This pinion sits on the servo motor that swings a whole robot arm about its base. All positions are from the motor's mounting face, along the shaft.

The shaft is 19 mm in diameter from a shoulder at 8 mm to its end at 38 mm. It has a 6 mm wide key whose top is 11.9 mm from the axis, and an M6 thread in its end. The driven gear has its axis 105 mm away, its teeth lie between 25 and 38 mm, and it must turn 3.375 times slower. The motor is fitted with the pinion already on it, through a 56 mm hole.

Expect 11.2 N m at peak, reversing all day, at up to 3,840 rpm in grease. Quantity: 1,500 a year.

With module 1.5, 32 teeth here and 108 on the driven gear give both the ratio and the 105 mm spacing. The tips are 51 mm across, so the pinion passes the 56 mm hole with 2.5 mm to spare all round.

The part runs from the shoulder to 0.5 mm past the shaft's end, 30.5 mm. The last 15 mm are teeth, which cover the driven gear's 13 mm and overlap it by 2. The rest is a 32 mm hub that carries the seat back to the shoulder, and an M6 screw with a washer holds it there. The seat on the shaft is 30 mm long. A pinion of just that length, made 0.2 mm short, leaves the washer on the shaft's end and can slide by that much. The extra 0.5 mm makes the washer press on the pinion alone. The teeth lie between 23.5 and 38.5 mm and so still cover the driven gear. Beside the keyway the hub still has 3.3 mm of wall.

The tooth force is 11.2 / 0.024 = 467 N, or about 65 MPa of bending. Strength is easy, and wear decides: 16MnCr5, hobbed and case-hardened. The bore is ground afterwards so the teeth run true. The flanks aren't, and 0.04 mm off each tooth's thickness allows for that.

The part in build123d (millimetres):

```python
"""J1 pinion. z = 0 is its toothed end, 38.5 mm from the motor's mounting face and 0.5 past the shaft's end, and z runs back toward the motor."""

import math
from typing import NamedTuple
from build123d import *

J1_PINION, J1_WHEEL = (1.5, 32), (1.5, 108)
MOTOR_PINION, J4_WHEEL, WRIST_WHEEL, TRANSFER = (1, 18), (1, 42), (1, 27), (1.5, 20)
BACKLASH, TRANSFER_BACKLASH = 0.04, 0.05  # off each gear, for flanks that are hobbed and case-hardened
TRANSFER_Z = 35
CROSS_BEARINGS_Z = (48, 56, 64)
SPLINES, SPLINE_ROOT, SPLINE_D, SPLINE_WIDTH = 6, 8.5, 10, 2.5  # straight-sided, to SAE J499 fit 6B; centred on the root
WHEEL_Z = -21
THREAD_Z = -8


class Motor(NamedTuple):
    """A servo motor; z = 0 is its flange, the shaft points up."""
    side: float
    flange: float
    pilot: float
    circle: float
    stator: float
    brake: float
    encoder: float
    cap: float
    shaft: float
    shaft_length: float
    key: float


LARGE = Motor(130, 12, 110, 145, 110, 38, 34, 80, 19, 38, 6)


def polar(radius, angle, about=(0, 0)):
    return about[0] + radius * math.cos(math.radians(angle)), about[1] + radius * math.sin(math.radians(angle))


Z = Vector(0, 0, 1)
UP = (Align.CENTER, Align.CENTER, Align.MIN)
CUT = Mode.SUBTRACT


def at_z(z):
    return Plane.XY.offset(z)


def rod(d, plane, depth, centre=(0, 0), draft=0, mode=Mode.ADD):
    """A round boss or bore from a plane."""
    with Locations(plane.location * Pos(*centre) * Rot(180 * (depth < 0), 0, 0)):
        if draft:
            return Cone(d / 2, d / 2 - abs(depth) * math.tan(math.radians(draft)), abs(depth), align=UP, mode=mode)
        return Cylinder(d / 2, abs(depth), align=UP, mode=mode)


def teeth(module, count, backlash):
    """An involute spur gear's outline, 20 degrees, with a tooth on the x axis."""
    pitch = module * count / 2
    base, tip, root = pitch * math.cos(math.radians(20)), pitch + module, pitch - 1.25 * module

    def involute(r):
        angle = math.acos(min(base / r, 1))
        return math.tan(angle) - angle

    def half(r):
        return math.degrees((math.pi * module / 2 - backlash) / (2 * pitch) + involute(pitch) - involute(r))

    radii, step = (max(base, root), (max(base, root) + tip) / 2, tip), 360 / count
    with BuildLine() as tooth:
        for way in (-1, 1):
            ThreePointArc([polar(r, way * half(r)) for r in radii])
            if root < base:
                Line(polar(root, way * half(root)), polar(base, way * half(base)))
        ThreePointArc(polar(tip, -half(tip)), polar(tip, 0), polar(tip, half(tip)))
        Line(polar(root, half(root)), polar(root, step - half(root)))
    return Face(Wire.combine([edge.rotate(Axis.Z, k * step) for k in range(count) for edge in tooth.edges()], 1e-6)[0])


class Gear(NamedTuple):
    """A spur gear: teeth from z = 0, then its hub."""
    teeth: tuple
    width: float
    hub: float
    length: float
    bore: float
    key: float
    key_top: float
    backlash: float = BACKLASH
    keyways: int = 1


GEARS = {
    "J1 centre gear": Gear(J1_WHEEL, 13, 90, 14, 68, 6, 37),
    "J1 pinion": Gear(J1_PINION, 15, 32, 30.5, LARGE.shaft, LARGE.key, 12.3),  # 0.5 longer than its seat, so that the washer clamps the pinion
    "Motor pinion": Gear(MOTOR_PINION, 10, 13, 14, 8, 2, 5),
    "J4 wheel": Gear(J4_WHEEL, 9, 13, THREAD_Z - WHEEL_Z, 8, 2, 5),
    "Wrist wheel": Gear(WRIST_WHEEL, 9, 13, THREAD_Z - WHEEL_Z, 8, 2, 5),
    "Transfer gear": Gear(TRANSFER, 9, 15.5, CROSS_BEARINGS_Z[0] - TRANSFER_Z, SPLINE_ROOT, SPLINE_WIDTH, SPLINE_D / 2, TRANSFER_BACKLASH, SPLINES),
    "Idler gear": Gear(TRANSFER, 7.5, 20, 8, 12, 3, 7.4, TRANSFER_BACKLASH),
}
piece = "J1 pinion"

gear = GEARS[piece]
with BuildPart() as part:
    extrude(teeth(*gear.teeth, gear.backlash), gear.width, dir=Z)
    rod(gear.hub, at_z(0), gear.length)
    rod(gear.bore, at_z(0), gear.length, mode=CUT)
    for z, way in ((0, 1), (gear.length, -1)):
        rod(gear.bore + 0.6, at_z(z), 0.3 * way, draft=45, mode=CUT)
    with PolarLocations(gear.key_top / 2, gear.keyways):
        Box(gear.key_top, gear.key, gear.length, align=UP, mode=CUT)

result = part.part
```
